A linear stage has a slot 16.2 mm high along each side, and this part closes one of them while a carriage arm travels through. Above and below the slot lie magnet strips 5 mm wide, flush with each other. They are sunk between the edges of the stage's covers, which are 26.2 mm apart and stand 0.2 mm proud of the upper magnets and 0.5 mm proud of the lower. At each end a clamp 6.5 mm wide presses the part down; the clamps' centres are 601 mm apart, and each has two M3 screws 30 mm apart, centred on the slot's height. A plastic shoe on the carriage lifts the part 12 mm off the magnets over a 132 mm flat, with 20 degree ramps and bends of 70 mm radius. The shoe runs at up to 1,124 mm/s for 10,000 km in a dry, dusty factory. The stage needs two, so 800 are made a year.

The part must be magnetic, springy and rustproof at once. Full-hard 301 stainless is all three, because cold rolling makes it magnetic.

Thickness is set by the bends: at 0.15 mm and 70 mm radius the stress is 190,000 x 0.15 / 140 = 204 MPa, and it comes back at every pass. Twice the thickness would double it.

The width is 25.4 mm. That covers 4.6 mm of each magnet strip, lies between the covers' edges with 0.4 mm to spare on each side, and still passes between the clamp screws with 0.8 mm to spare on each side, so the strip needs no holes where cracks could start.

Installed, it spans 607.5 mm, to the outer edges of the clamps. The detour round the shoe adds 3.2 mm, so it is cut about 611 mm long. That detour is the same wherever the carriage stands, so the strip need not stretch or slip. It is cut to length from flat coil, bought slit to 25.4 mm with its long edges dressed smooth, because a laser's melted edge could start cracks just as holes could. It takes its shape from the shoe.

The part in FreeCAD (millimetres):

```python
"""Strip seal. A flat strip of spring steel, as it lies round the carriage; its length is the same wherever that stands."""

import math
import FreeCAD as App
import Part
from FreeCAD import Vector

BASE_L = 590
HALF = 125  # half the base's width, and the plane on which the strips lie
MID = BASE_L / 2
CARRIAGE_X = 272
STRIP_W = 25.4
STRIP_T = 0.15
RAMP_RISE, RAMP_FLAT, RAMP_R, RAMP_ANGLE = 12, 66, 70, 20  # the strip's way round the shoe
CLAMP_X = 5.5
CLAMP_W = 6.5
STRIP_SPAN = BASE_L + 2 * CLAMP_X + CLAMP_W


def tan(degrees):
    return math.tan(math.radians(degrees))


def both_sides(half):
    return half + [Vector(-p.x, p.y, p.z) for p in reversed(half)]


def arc_point(centre, radius, degrees):
    """The point on a circle at an angle from +y towards +x."""
    a = math.radians(degrees)
    return centre + Vector(radius * math.sin(a), radius * math.cos(a), 0)


def strip_way(offset, right, left):
    """Seen from above: the edges of the strip's path from right to left, moved outward by offset."""
    z = -STRIP_W / 2
    foot_end = RAMP_FLAT + 2 * RAMP_R * tan(RAMP_ANGLE / 2) + RAMP_RISE / tan(RAMP_ANGLE)
    foot = Vector(foot_end, HALF + RAMP_R, z)
    crest = Vector(RAMP_FLAT, HALF + RAMP_RISE - RAMP_R, z)
    angles = (0, RAMP_ANGLE / 2, RAMP_ANGLE)
    half = [arc_point(foot, -(RAMP_R - offset), a) for a in angles]
    half += [arc_point(crest, RAMP_R + offset, a) for a in reversed(angles)]
    p = [Vector(right, HALF + offset, z)] + both_sides(half) + [Vector(left, HALF + offset, z)]

    edges = []
    for i in range(0, 12, 3):
        edges.append(Part.LineSegment(p[i], p[i + 1]).toShape())
        edges.append(Part.Arc(p[i + 1], p[i + 2], p[i + 3]).toShape())
    edges.append(Part.LineSegment(p[12], p[13]).toShape())
    return edges


carriage_x = CARRIAGE_X

right = MID - carriage_x + STRIP_SPAN / 2
left = MID - carriage_x - STRIP_SPAN / 2

edges = strip_way(STRIP_T, right, left) + strip_way(0, right, left)
for x in (right, left):
    edges.append(Part.makeLine(Vector(x, HALF, -STRIP_W / 2), Vector(x, HALF + STRIP_T, -STRIP_W / 2)))

profile = Part.Face(Part.Wire(Part.sortEdges(edges)[0]))
strip = profile.extrude(Vector(0, 0, STRIP_W))

result = strip
Part.show(result)
```
